If the rubber bond in a clutch pedal's pushrod joint ever fails, this cover must keep rod and pedal together under a 200 N pull; until then it may not touch the moving side. It fixes to a steel end plate and encloses the joint: from the plate's back face forward there is a rim 26.6 mm across to 3 mm, a 25 mm step to 8 mm, rubber 24 mm across to 11.5 mm, the rod sleeve's 25 mm flange, its edges rounded to 0.5 mm, to 18 mm, and then the sleeve at 15 mm. The finished joint has to pass through a 30 mm hole in the car's firewall and then lives in the cabin, and 30,000 covers a year are wanted.

The cover is a can in 1 mm DC01 sheet: blanked, drawn twice, pierced after drawing and zinc plated. It costs little and needs no screws.

At 29 mm outside it passes the firewall's hole, and its 27 mm bore leaves 1 mm round the sleeve's flange. The front has an 18 mm hole, 1.5 mm clear of the sleeve all round but far too small for the flange. Along the axis the flange can move about 1.2 mm before it meets the can's inner corner, so the rubber works freely.

After fitting, the open end is rolled in to 25 mm and hooks 0.8 mm behind the plate's rim. Four stakes, 0.8 mm deep, are pressed in ahead of the rim, so the plate is held from both sides. A 200 N pull spread round the rolled edge is about 2.5 N/mm; on a 1 mm lever it bends the sheet to only 15 MPa.

CAD program (OpenSCAD, mm):

```openscad
/*
Damper cover, as rolled and staked on the end plate.

Z points forward; z = 0 is the rolled edge's outer face, 1 mm behind the plate's back face.
*/

$fn = 96;

PLATE_D = 26.6;
PLATE_RIM_T = 3;
COVER_D = 29;
COVER_L = 21.5;
COVER_T = 1;
COVER_R = 3.5;
COVER_HOLE = 18;
COVER_RIM_D = 25;
STAKES = 4;
STAKE_R = 1.4;
STAKE_DEPTH = 0.8;

r = COVER_D / 2;
t = COVER_T;
play = (COVER_D - PLATE_D) / 2 - COVER_T;
stake_z = t + PLATE_RIM_T + STAKE_R - play;

function arc(center, radius, from, to, steps = 24) = [
    for (i = [0 : steps])
        let (a = from + (to - from) * i / steps)
        center + radius * [cos(a), sin(a)]
];

module cover() {
    rotate_extrude()
        polygon(concat(
            [[COVER_HOLE / 2, COVER_L]],
            arc([r - COVER_R, COVER_L - COVER_R], COVER_R, 90, 0),
            arc([r - 1.5 * t, 1.5 * t], 1.5 * t, 0, -90),
            [[COVER_RIM_D / 2, 0], [COVER_RIM_D / 2, t], [r - t, t]],
            arc([r - COVER_R, COVER_L - COVER_R], COVER_R - t, 0, 90),
            [[COVER_HOLE / 2, COVER_L - t]]
        ));
}

module polar_array(radius, count) {
    for (i = [0 : count - 1])
        rotate([0, 0, i * 360 / count])
            translate([radius, 0, 0])
                children();
}

// Stakes hold the end plate against the rolled rim
module stakes() {
    translate([0, 0, stake_z])
        polar_array(r - t - STAKE_DEPTH, STAKES)
            rotate([0, 90, 0])
                cylinder(h = STAKE_DEPTH + 0.1, r1 = STAKE_R - STAKE_DEPTH, r2 = STAKE_R + 0.1);
}

module dimples() {
    translate([0, 0, stake_z])
        polar_array(r + STAKE_R - STAKE_DEPTH, STAKES)
            sphere(r = STAKE_R);
}

difference() {
    union() {
        cover();
        stakes();
    }
    dimples();
}
```
